- Forms the back, both ends and the front of a small upright box. The front opens in two halves, independently or together.
- Datum: centre of the box in plan. Two parallel plates, 3 mm thick and 89 mm apart, have half-round ends of 24 mm radius, centred 80 mm left and right.
- Behind, each plate has ten fingers, 8.08 mm wide at 16 mm pitch, centred. They run from 24 to 28 mm back.
- In front, each plate has two tabs, 5 mm long from 24 mm forward. They span 8.5 to 15.7 mm left and right. Beyond the first 3 mm, the inner flank stands at 8.2 mm.
- Each half must pull outward on its tabs' inner flanks with about 3 N when shut.
- Overall height: 110 mm at most.
- Dry rooms; about 3,650 openings; 30 N squeeze on the plates' front edges.
- 200 a year, no tooling budget.

Bending solid wood round 24 mm would need a press form, so the panel is 3 mm plywood, laser-cut flat, with a lattice of slits at each end of the back. Each lattice has 33 rows, so its 32 columns of links twist 5.6° each to make 180°. That closes a slit by up to 0.3 mm inside, so slits are 0.4 mm wide. Alternate rows run out through the edges, which leaves no solid border to bend. The closed slits have 2.2 mm start holes beside bridges, clear of the twisting links.

Each lattice is 1.8 mm shorter than its wrap. At an estimated 1.6 N/mm, that gives the 3 N pull. It acts through 8 mm ears beside notches 9.5 mm wide, which leave 2.3 mm of play for drawing the door over its tabs. A 1 mm seam lets both halves open at once.

The panel is 96 mm high. Its finger notches are 8 × 3.5 mm, a tight fit.

The part in FreeCAD (millimetres):

```python
"""Wrap panel."""

from math import pi, radians

import FreeCAD as App
import Part
from FreeCAD import Vector

T = 3  # sheet, as gauged for each batch: lattices, finger notches and the ears' seats follow it
RADIUS = 24  # round ends of the plates, and the inside of a shut hinge
STRAIGHT = 160  # between the centres of the round ends
HEIGHT = 96
RIM = 0.5  # the panel stands this far beyond each plate
FINGERS = 10
FINGER_PITCH = 16
FINGER_W = 8
FINGER_LEAD = 0.3  # chamfer at the mouth of each notch
STRETCH = 1.8  # a lattice is cut this much shorter than its wrap, and pulls the ears on to the tabs with 3 N
SEAM = 1  # between the shut doors
EAR = 8  # from a door's free edge to its notches
NOTCH_W, NOTCH_DEPTH = 9.5, 5
ROWS, BRIDGE = 33, 5
SLIT = 0.4  # links twist 5.6 degrees a row; the two beside a slit close it by 0.3 on the inside
EYE = 2.2  # start hole in each closed slit, as the laser opens none under 0.7 T; it lies between two bridges
OPEN_ANGLE = 47  # the curve that an open door keeps
HINGE = pi * (RADIUS + T / 2) - STRETCH  # free length of a lattice
OPEN_RADIUS = HINGE / radians(OPEN_ANGLE) - T / 2
LEFT, RIGHT = (-1, RADIUS, 180), (1, OPEN_RADIUS, OPEN_ANGLE)  # side, inside radius and angle of each hinge
DOOR = (STRAIGHT - SEAM) / 2
NOTCH_AT = DOOR - EAR - NOTCH_W / 2  # from the end of the hinge
QUARTER = (HEIGHT + BRIDGE) / 4
CLOSED_ROW = [(BRIDGE, (HEIGHT - BRIDGE) / 2), ((HEIGHT + BRIDGE) / 2, HEIGHT - BRIDGE)]
OPEN_ROW = [(0, QUARTER - BRIDGE / 2), (QUARTER + BRIDGE / 2, HEIGHT - QUARTER - BRIDGE / 2),
            (HEIGHT - QUARTER + BRIDGE / 2, HEIGHT)]
Y_AXIS, Z_AXIS = Vector(0, 1, 0), Vector(0, 0, 1)


def on_hinge(hinge, share):
    """The middle of the sheet, from the back (share 0) to the door (share 1); x points to the door's free edge."""
    side, radius, angle = hinge
    centre = App.Placement(Vector(side * STRAIGHT / 2, RADIUS - radius, 0),
                           App.Rotation(Z_AXIS, -side * angle * share))
    return centre * App.Placement(Vector(0, radius + T / 2, 0), App.Rotation(Z_AXIS, 90 - side * 90))


def hinge_and_door(hinge):
    """A hinge with its door, before any cuts: the edges from the back, round the door and to the back again."""

    def at(share, x, y):
        return on_hinge(hinge, share).multVec(Vector(x, y, 0))

    return [
        Part.Arc(at(0, 0, -T / 2), at(0.5, 0, -T / 2), at(1, 0, -T / 2)).toShape(),
        Part.makeLine(at(1, 0, -T / 2), at(1, DOOR, -T / 2)),
        Part.makeLine(at(1, DOOR, -T / 2), at(1, DOOR, T / 2)),
        Part.makeLine(at(1, DOOR, T / 2), at(1, 0, T / 2)),
        Part.Arc(at(1, 0, T / 2), at(0.5, 0, T / 2), at(0, 0, T / 2)).toShape(),
    ]


def placed(shape, placement):
    """A copy of the shape, moved by the placement."""
    moved = shape.copy()
    moved.Placement = placement * shape.Placement
    return moved


doors = [on_hinge(hinge, 1) for hinge in (LEFT, RIGHT)]

# hinges, back and doors
inside = Part.makeLine(Vector(-STRAIGHT / 2, RADIUS, 0), Vector(STRAIGHT / 2, RADIUS, 0))
outside = Part.makeLine(Vector(STRAIGHT / 2, RADIUS + T, 0), Vector(-STRAIGHT / 2, RADIUS + T, 0))
outline = Part.Wire(hinge_and_door(LEFT) + [inside] + hinge_and_door(RIGHT) + [outside])
panel = Part.Face(outline).extrude(Vector(0, 0, HEIGHT))

# finger notches
flank = [(FINGER_W / 2 + 2 * FINGER_LEAD, -FINGER_LEAD), (FINGER_W / 2, FINGER_LEAD), (FINGER_W / 2, RIM + T)]
profile = flank + [(-x, depth) for x, depth in reversed(flank)]
notches = []
for z, inward in ((0, 1), (HEIGHT, -1)):
    points = [Vector(x, RADIUS - T / 2, z + inward * depth) for x, depth in profile]
    notch = Part.Face(Part.makePolygon(points + points[:1])).extrude(Vector(0, 2 * T, 0))
    for i in range(FINGERS):
        notches.append(notch.translated(Vector((i - (FINGERS - 1) / 2) * FINGER_PITCH, 0, 0)))
panel = panel.cut(notches)

# catch notches
notches = []
for z in (0, HEIGHT):
    notch = Part.makeBox(NOTCH_W, 2 * T, 2 * NOTCH_DEPTH, Vector(NOTCH_AT - NOTCH_W / 2, -T, z - NOTCH_DEPTH))
    notches += [placed(notch, door) for door in doors]
panel = panel.cut(notches)

# lattices
for first, slits in enumerate((CLOSED_ROW, OPEN_ROW)):
    rows = [on_hinge(hinge, row / (ROWS - 1)) for hinge in (LEFT, RIGHT) for row in range(first, ROWS, 2)]
    for start, end in slits:
        slit = Part.makeBox(SLIT, 2 * T, end - start, Vector(-SLIT / 2, -T, start))
        panel = panel.cut([placed(slit, row) for row in rows])
        if 0 < start and end < HEIGHT:
            middle = Vector(0, -T, (start + end) / 2)
            # turned about its axis, so that its seam falls in the slit
            eye = Part.makeCylinder(EYE / 2, 2 * T, middle, Y_AXIS).rotated(middle, Y_AXIS, 90)
            panel = panel.cut([placed(eye, row) for row in rows])

result = panel
Part.show(result)
```
